A robot joint's brake has a steel wheel, 38 mm across its hub with a 28.2 mm bore, that must slip on the motor shaft at a set torque of up to 5.5 Nm. One of these pieces lies on each side of the wheel and has to turn with the shaft, so that no torque reaches the nut above. The shaft is 28 mm in diameter with two flats 26.2 mm apart. A disc spring presses the stack with up to 1,670 N, bearing on the upper piece in a narrow ring near 37 mm diameter. The faces run oiled. Yearly need: 36,000.

Slip must happen on the wheel's two faces and nowhere else. Phosphor bronze runs well against oiled steel and is hard enough to be driven by the shaft's flats.

The outside matches the hub at 38 mm. The bore is 28.1 mm with two flats 26.35 mm apart, so it slides on freely and can turn less than 1° before the flats catch. Each piece carries half the torque, 2.75 Nm. The flats push at their ends, about 4.9 mm off centre, with some 280 N each.

The wheel's hub face is about 510 mm², so the full spring force gives 3.3 MPa on average. A thickness of 1 mm keeps the stack short and puts a plate between the spring's narrow edge and the wheel. Both sides are alike, so it can't be fitted upside down. Bore, flats and outside are cut together in a compound die. This leaves a burr on one face, so the pieces are then tumbled until it is gone, as either face may run on the wheel.

The model, in OpenSCAD:

```openscad
// Arm friction washer.

$fn = 96;

seat = 28;  // of the wave generator and of the brake, and the thread of the brake nut
ring_seat = 26;
flats = ring_seat + 0.2;  // they drive the friction washers
FRICTION_T = 1;
FRICTION_W = 5;

module bore() {
    intersection() {
        circle(r = seat / 2 + 0.05);
        square([flats + 0.15, 2 * seat], center = true);
    }
}

module friction_washer() {
    linear_extrude(height = FRICTION_T)
        difference() {
            circle(r = seat / 2 + FRICTION_W);
            bore();
        }
}

friction_washer();
```
